Closes a soft titrant bottle that is squeezed to pump liquid up a tube. Air must not escape, either at the neck or round the tube. Heights are from the bottle's rim, which the cap lies on.

Requirements:
- Neck: GL32 thread, 32 mm × 4 mm, from 4.5 to 14.5 below the rim.
- Mouth: bore reamed to 25 mm, 6 mm deep.
- A bead 38 mm across lies 16.2 mm below the rim; the cap must not land on it.
- A smooth plastic tube, 8 mm outside, passes upright through the centre. The cap turns about it while it is screwed on.
- Air pressure 0.06 bar in use, 0.2 bar at worst.
- Opened and closed by wet fingers, with room for a radius of 30 mm.
- Dilute acids and alkalis, 5 to 40 °C.
- 5,000 pieces a year.

Two seals are wanted, and one moulding in PP can carry both as thin lips, with no loose gasket to lose. The outer one is a plug lip, 25.4 mm across in the 25 mm mouth, 1 mm thick and 2.2 mm deep, with a lead-in at its tip. The inner one is a cone with a 0.7 mm wall that narrows to 7.7 mm on the 8 mm tube. It is thin enough to follow the tube and still let the cap turn.

Above it a boss 7 mm tall guides the tube in a bore that widens from 8.4 to 8.6 mm. The skirt ends 15.5 mm below the rim, so the ceiling lands on the rim 0.7 mm before the skirt could reach the bead.

Thirty-six ribs give wet fingers a hold, and they are drafted along the pull. The thread is formed by an unscrewing core, which 5,000 a year can pay for.

CAD program (CadQuery, mm):

```python
"""Cap. The ceiling, which lies on the bottle's rim, is at z = 0."""

import math
import cadquery as cq

DRAFT = 0.6
SLOPE = math.tan(math.radians(DRAFT))
PLAY = 0.2
MOUTH_BORE = 25
THREAD_D = 32
CAP_D, CAP_H, CAP_TOP, CAP_RIM_D, CAP_RIM_H = 37.5, 17.5, 2, 39.5, 2
CAP_RIBS, CAP_RIB_D, CAP_RIB_H, BOSS_D, BOSS_H = 36, 2.8, 0.25, 11.5, 7
LIP_H, LIP_WALL, LIP_PRESS = 2.2, 1, 0.4  # a plug lip seals in the reamed mouth
TUBE_LIP_WALL, TUBE_LIP_PRESS = 0.7, 0.3  # a thin cone seals on the tube, and lets the cap turn about it
TUBE_D = 8


def outline(points):
    """A closed sketch through (x, y) corners; a third number rounds that corner."""
    corners = [p[:2] for p in points]
    sketch = cq.Sketch().polygon(corners + corners[:1])
    for x, y, radius in (p for p in points if len(p) == 3):
        sketch = sketch.reset().vertices(cq.selectors.NearestToPointSelector((x, y, 0))).fillet(radius)
    return sketch.reset()


skirt, edge, thread, bore = CAP_TOP - CAP_H, CAP_D / 2, THREAD_D / 2, TUBE_D / 2 + PLAY
lip, cone, top = (MOUTH_BORE + LIP_PRESS) / 2, (TUBE_D - TUBE_LIP_PRESS) / 2, CAP_TOP + BOSS_H
profile = outline([
    (bore, 0), (cone, 0.5 - LIP_H), (cone, -LIP_H), (cone + TUBE_LIP_WALL, -LIP_H), (bore + TUBE_LIP_WALL, 0),
    (lip - LIP_WALL - 0.2, 0), (lip - LIP_WALL, -LIP_H), (lip - 0.4, -LIP_H), (lip, 1 - LIP_H), (lip, 0),
    (thread, 0), (thread, skirt + 0.5), (thread + 0.5, skirt), (CAP_RIM_D / 2, skirt), (CAP_RIM_D / 2 - 0.1, skirt + CAP_RIM_H, 0.4),
    (edge, skirt + CAP_RIM_H), (edge - CAP_H * SLOPE, CAP_TOP, 0.6), (BOSS_D / 2, CAP_TOP, 0.6),
    (BOSS_D / 2 - 0.1, top, 0.8), (bore + top * SLOPE, top, 0.3)])
cap = cq.Workplane("XZ").placeSketch(profile).revolve(360, (0, 0, 0), (0, 1, 0))
ribs = (
    cq.Workplane("XY")
    .workplane(offset=skirt + CAP_RIM_H / 2)
    .polarArray(edge + CAP_RIB_H - CAP_RIB_D / 2, 0, 360, CAP_RIBS)
    .circle(CAP_RIB_D / 2)
    .extrude(CAP_H - CAP_RIM_H, taper=DRAFT)
)

result = cap.union(ribs)
```
